A turntable finds its zero when an inductive switch below it sees a mark on the rotating steel disc. Design the mark. Heights are measured down from the disc's underside, radii from the turntable's axis.

- Switch: M12, 4 mm range, looking up at radius 228, its face 6 mm down.
- A pinion's screw head, 10.5 mm across, stands at radius 214 with its top 3.7 mm down.
- The pinion's washer and guard lie 7 mm down, and the mark passes over them.
- The lift's four guide shafts, 25 mm across, stand at radius 247.8. With the lift down their tops are 4 mm down, and at its lower stop 2 mm.
- The disc turns endlessly at up to 57° a second.
- Indoors, near grease.
- One per vehicle, 200 a year. It must never need setting again.

The disc itself is steel, but at 6 mm it lies outside the switch's 4 mm range. A small steel block under it is enough to trip the switch. It is laser-cut from 4 mm S355 and welded on, so it cannot shift.

The thickness follows from two gaps: 4 mm leaves 2 mm to the switch, well within range, and 3 mm over the guard and washer.

It reaches lower than the top of the pinion's screw head, so it must pass beside it. At 10 mm wide it covers radii 223 to 233, and the head ends at 219.3. With the lift down it must also pass inside the guide shafts, which begin at 247.8 - 12.5 = 235.3. Its outer corners reach 233.2, which leaves 2.1 mm. Along its path it is 20 mm long. At full speed it moves at about 227 mm/s, so its length alone gives the switch 20/227 = 0.09 s.

The part in FreeCAD (millimetres):

```python
"""Zero flag, the mark under the disc. The origin is the centre of its lower face; x points away from the turntable's axis, y along the path, and the upper face, z = 4, is welded to the disc."""

import FreeCAD as App
import Part
from FreeCAD import Vector

ZERO_FLAG = (10, 20, 4)

result = Part.makeBox(*ZERO_FLAG, Vector(-ZERO_FLAG[0] / 2, -ZERO_FLAG[1] / 2, 0))
Part.show(result)
```
